- Turns a hood's air upward, out of the front of an over-cooktop oven, above its door.
- Datum: middle of the oven's front face at its foot; y back, z up.
- Opening: x = -337.5 to 249, z = 345 to 434.
- Shut door: its back slopes from y = -1.5 at z = 344 to y = -29 at z = 378; above z = 391 it stands at y = -34.5.
- Fixing: two 3.5 mm screws from above at x = ±184, y = 11, whose seats' undersides are at z = 432.
- A charcoal pad, x = ±178, y = 1.5 to 13, stands behind it and must be kept in place.
- A 12 mm finger must not enter over the fan outlets, x = -125 to 125.
- Warm, greasy air, up to 70 C. The cook removes it to change the pad.
- 300,000 a year.

The door's sloping back leaves a wedge of room, so the grille is a scoop: a front wall that leans out from the foot to 28 mm, two end walls, and an open back and top. It is moulded in flame-retardant ABS, which stands 70 C, with 2.2 mm walls.

Upright fins at 11.5 mm pitch keep fingers out. The mould opens along their 83 mm height, so with 0.6 degrees of draft they thin from 2.9 mm at the foot to 1.2 mm at the top. The widest gap between them over the fan outlets is therefore 10.3 mm, under the 12 mm finger.

Two screw posts rise to the seats at z = 432. They are cored from below to avoid sink marks, and they stand either side of the charcoal pad and keep it from shifting sideways. The fins end at y = 1.5, against its front. Two small tabs at the top edge give the cook a grip.

The part in CadQuery (millimetres):

```python
"""Vent grille."""

import cadquery as cq

HEIGHT = 435
THIN = 0.6
WALL = 2.2
DRAFT = 0.6
PILOT = 2.7
TOP = HEIGHT - THIN
PLATE_TOP = 345
GRILLE_DIMPLE = ((8,), -2.4)
GRILLE_X, GRILLE_OUT, GRILLE_KNEE, GRILLE_TOP, GRILLE_LUGS = (-337, 248.5), 28, 395, 428, [(-184, 11), (184, 11)]
GRILLE_FINS, GRILLE_TIES = [*(11.5 * i for i in range(-28, 20)), 228, 237], [x for x, y in GRILLE_LUGS]


def level(z):
    return cq.Workplane("XY", origin=(0, 0, z))


def block(x0, x1, y0, y1):
    """A block from the grille's top down to the plate, narrowing by draft on the way."""
    return (
        level(GRILLE_TOP)
        .moveTo((x0 + x1) / 2, (y0 + y1) / 2)
        .rect(x1 - x0, y1 - y0)
        .extrude(PLATE_TOP - GRILLE_TOP, taper=DRAFT)
    )


GRILLE_SLOPE = (GRILLE_OUT - 1) / (GRILLE_KNEE - PLATE_TOP)


def grille_trough(inset):
    """The grille's body, or the room that lies inset from its faces."""
    (x0, x1), out = GRILLE_X, GRILLE_OUT + 0.4
    foot = -1 + inset * 1.15
    slope = (
        cq.Workplane("YZ", origin=(x0 - 1, 0, 0))
        .polyline([(foot, PLATE_TOP), (foot - 90 * GRILLE_SLOPE, PLATE_TOP + 90), (40, PLATE_TOP + 90), (40, PLATE_TOP)])
        .close()
        .extrude(x1 - x0 + 2)
    )
    return block(x0 + inset, x1 - inset, inset - out, 30).intersect(slope)


(x0, x1), lug_top = GRILLE_X, TOP + GRILLE_DIMPLE[1]

# fins that keep fingers out
fins = (
    level(PLATE_TOP)
    .pushPoints([(x, -14.5) for x in GRILLE_FINS if x not in GRILLE_TIES])
    .rect(2.9, 32)
    .extrude(GRILLE_TOP - PLATE_TOP, taper=DRAFT)
)
ties = (
    level(PLATE_TOP)
    .pushPoints([(x, -11.5) for x in GRILLE_TIES])
    .rect(3.1, 39)
    .extrude(GRILLE_TOP - PLATE_TOP, taper=DRAFT)
)
walls = grille_trough(0).cut(grille_trough(WALL)).intersect(block(x0 - 5, x1 + 5, -40, 2.45))

# finger tabs
tabs = (
    level(GRILLE_TOP)
    .pushPoints([(x, 0.7 - GRILLE_OUT) for x in GRILLE_TIES])
    .rect(22, 2)
    .extrude(lug_top - GRILLE_TOP, taper=DRAFT)
)

# screw posts, which flank the charcoal filter
posts = level(PLATE_TOP).pushPoints(GRILLE_LUGS).circle(11.8 / 2).extrude(lug_top - PLATE_TOP, taper=DRAFT)
post_cores = level(PLATE_TOP).pushPoints(GRILLE_LUGS).circle(7.6 / 2).extrude(TOP - 12 - PLATE_TOP, taper=DRAFT)
pilots = level(lug_top - 10).pushPoints(GRILLE_LUGS).circle(PILOT / 2).extrude(10)

result = (
    fins.union(ties)
    .intersect(grille_trough(1))
    .union(walls)
    .union(tabs)
    .union(posts)
    .cut(post_cores)
    .cut(pilots)
)
```
